In a gear puller, flat links work in pairs to tie each hooked jaw to a central yoke, one on each side, and swing on two 5 mm bolt shanks 34 mm apart. Yoke arm and jaw are both 6.5 mm thick where the links lie on them, the yoke's hub begins 7.9 mm from the nearer bolt's axis, and a 10 mm open spanner must slip over the pair to hold the tool against turning. At full load a pair pulls 6.4 kN, shared equally, and 120,000 links a year are needed for a cheap tool that lives in oily, damp tool bags.

Each link carries 3.2 kN in plain tension, so a flat strip with two holes will do, pierced and blanked in a progressive die.

The spanner sets the thickness. Two links of 1.5 mm with 6.5 mm between them measure 9.5 mm, which leaves 0.5 mm of play in the jaws of a 10 mm spanner.

At that thickness the bolt bears on its hole with 3,200 / (5 × 1.5) = 430 MPa. Soft steel would let the holes stretch, so I use C45, and harden and temper it after blanking. Zinc plating keeps off rust, and baking follows it.

The link is 14 mm wide with round ends, so it turns within 7 mm of the bolt and clears the hub by 0.9 mm. Beside a 5.2 mm hole 13.2 mm² of steel remain, at about 240 MPa. The 4.4 mm round each hole is nearly three thicknesses, enough to punch cleanly. Outer edges are rounded by 0.4 mm for the hand.

The model, in FreeCAD:

```python
"""Link."""

import FreeCAD as App
import Part
from FreeCAD import Vector

PIVOT_HOLE = 5.2  # plain holes for the M5 bolts
LINK_L, LINK_W, LINK_T, LINK_EDGE = 34, 14, 1.5, 0.4

x, r, z = LINK_L / 2, LINK_W / 2, -LINK_T / 2

outline = Part.Wire([
    Part.LineSegment(Vector(-x, -r, z), Vector(x, -r, z)).toShape(),
    Part.Arc(Vector(x, -r, z), Vector(x + r, 0, z), Vector(x, r, z)).toShape(),
    Part.LineSegment(Vector(x, r, z), Vector(-x, r, z)).toShape(),
    Part.Arc(Vector(-x, r, z), Vector(-x - r, 0, z), Vector(-x, -r, z)).toShape(),
])
link = Part.Face(outline).extrude(Vector(0, 0, LINK_T))

# round the top and bottom rims
rims = [e for e in link.Edges if abs(e.Vertexes[0].Z - e.Vertexes[-1].Z) < 1e-6]
link = link.makeFillet(LINK_EDGE, rims)

for px in (-x, x):
    link = link.cut(Part.makeCylinder(PIVOT_HOLE / 2, LINK_T + 2, Vector(px, 0, z - 1)))

result = link
Part.show(result)
```
